- Main beam in each side of an overhanging power pack of about 4.2 t, hinged at its rear.
- Datum: the pack's top rear edge; x forward, heights downward.
- It fits against a bent 10 mm skin whose inner faces are at x = 10 down to 530, along a notch roof at 530, then at x = 322 down to the floor at 785. The bends have radii of 20 inside and 30 outside.
- Top rails end at 127 down. A bulkhead stands at x = 2,390.
- In the beam's plane, a ram pushes at x = 200 under the notch roof with up to 90 kN, about 32° upward. A hinge behind the skin, 113 down, holds against it. The ram's pin lies 60 below the skin, in a fork of two 25 mm lugs, 100 long and 53 apart, welded to the skin astride the beam.
- Hands and hoses must pass through it near x = 800 to 1,900.
- 20 a year.

Ram and hinge both act in this plane, so a single flat plate can carry the overhang. I laser-cut it from 20 mm S355 and weld it to skin, floor, rails and bulkhead.

It fills the full height wherever the pack allows. Over the notch that is 403. Half the weight, 20.6 kN, taken at mid-length, has an arm of about 1.13 m from the ram: 23 kNm / (20 x 403² / 6) = 43 MPa. The reserve suits a beam that also takes the ram's thrust locally.

Four ribs bring that thrust into the plate, because the fork's lugs stand 16.5 clear of its faces. At 90 kN the forward part, 76 kN at 60 below the skin, turns the lugs with 4.6 kNm on a base of 100. With the upward part, 48 kN, the end of each lug presses with about 1,610 N/mm. The skin alone, of S235, would see 1,610 x 16.5 / 2 / (10² / 6) = 800 MPa. So I weld ribs of 12 mm S355, 45 wide and 100 high, to the plate's faces and to the skin across the lugs, at x = 160 and 240. Each rib at x = 240 takes about 41 kN at 29 from the plate, which is 59 MPa; those at 160 are pulled with about 17 kN.

At the notch the outline follows the skin. A convex corner of R20 sits inside one bend, and a hollow of R30 passes round the other, so the plate touches along its whole edge.

Three openings of 400 x 320, centred at x = 800, 1,350 and 1,900, let hands and hoses through. Each saves about 17 kg, and their round ends avoid sharp corners.

The model, in FreeCAD:

```python
"""Girder. Carries the pack from its hinge and ram to the bulkhead. Drawn from the pack's top rear edge, x forward and y up, so depths are negative."""

import FreeCAD as App
import Part
from FreeCAD import Vector

PACK_H = 795
LIDS_L = 2390
NOTCH = (312, 540)
HULL_T = 10
HULL_R = 20
GIRDER_T = 20
RIBS, RIB = (160, 240), (12, 100, 45)  # welded on across the lugs of the ram's fork: places, then thickness, height and width
FLOOR = HULL_T - PACK_H
RAIL_H = 120
LID_T = 3
LID_SPACER = (8.4, 21, 4)  # DIN 7349 washers between lids and rails: bore, outside, thickness
RAIL_TOP = -LID_T - LID_SPACER[2]
RAIL_LOW = RAIL_TOP - RAIL_H


def slot(x, y, length, height):
    r = height / 2
    s = length / 2 - r
    return Part.Face(Part.Wire([
        Part.LineSegment(Vector(x - s, y - r, 0), Vector(x + s, y - r, 0)).toShape(),
        Part.Arc(Vector(x + s, y - r, 0), Vector(x + s + r, y, 0), Vector(x + s, y + r, 0)).toShape(),
        Part.LineSegment(Vector(x + s, y + r, 0), Vector(x - s, y + r, 0)).toShape(),
        Part.Arc(Vector(x - s, y + r, 0), Vector(x - s - r, y, 0), Vector(x - s, y - r, 0)).toShape(),
    ]))


def edges_at(shape, x, y):
    return [e for e in shape.Edges if e.CenterOfMass.distanceToPoint(Vector(x, y, GIRDER_T / 2)) < 0.01]


ease = HULL_R + HULL_T
points = [(HULL_T, RAIL_LOW), (HULL_T, HULL_T - NOTCH[1]), (NOTCH[0] + HULL_T, HULL_T - NOTCH[1]), (NOTCH[0] + HULL_T, FLOOR), (LIDS_L, FLOOR), (LIDS_L, RAIL_LOW)]
outline = Part.makePolygon([Vector(x, y, 0) for x, y in points + points[:1]])
girder = Part.Face(outline).extrude(Vector(0, 0, GIRDER_T))
girder = girder.makeFillet(HULL_R, edges_at(girder, HULL_T, HULL_T - NOTCH[1]))
girder = girder.makeFillet(ease, edges_at(girder, NOTCH[0] + HULL_T, HULL_T - NOTCH[1]))
for x in (800, 1350, 1900):
    girder = girder.cut(slot(x, (RAIL_LOW + FLOOR) / 2 - 30, 400, 320).extrude(Vector(0, 0, GIRDER_T)))
ribs = [Part.makeBox(RIB[0], RIB[1], GIRDER_T + 2 * RIB[2], Vector(x - RIB[0] / 2, HULL_T - NOTCH[1], -RIB[2])) for x in RIBS]  # a rib on each face
girder = girder.multiFuse(ribs).removeSplitter()

result = girder
Part.show(result)
```
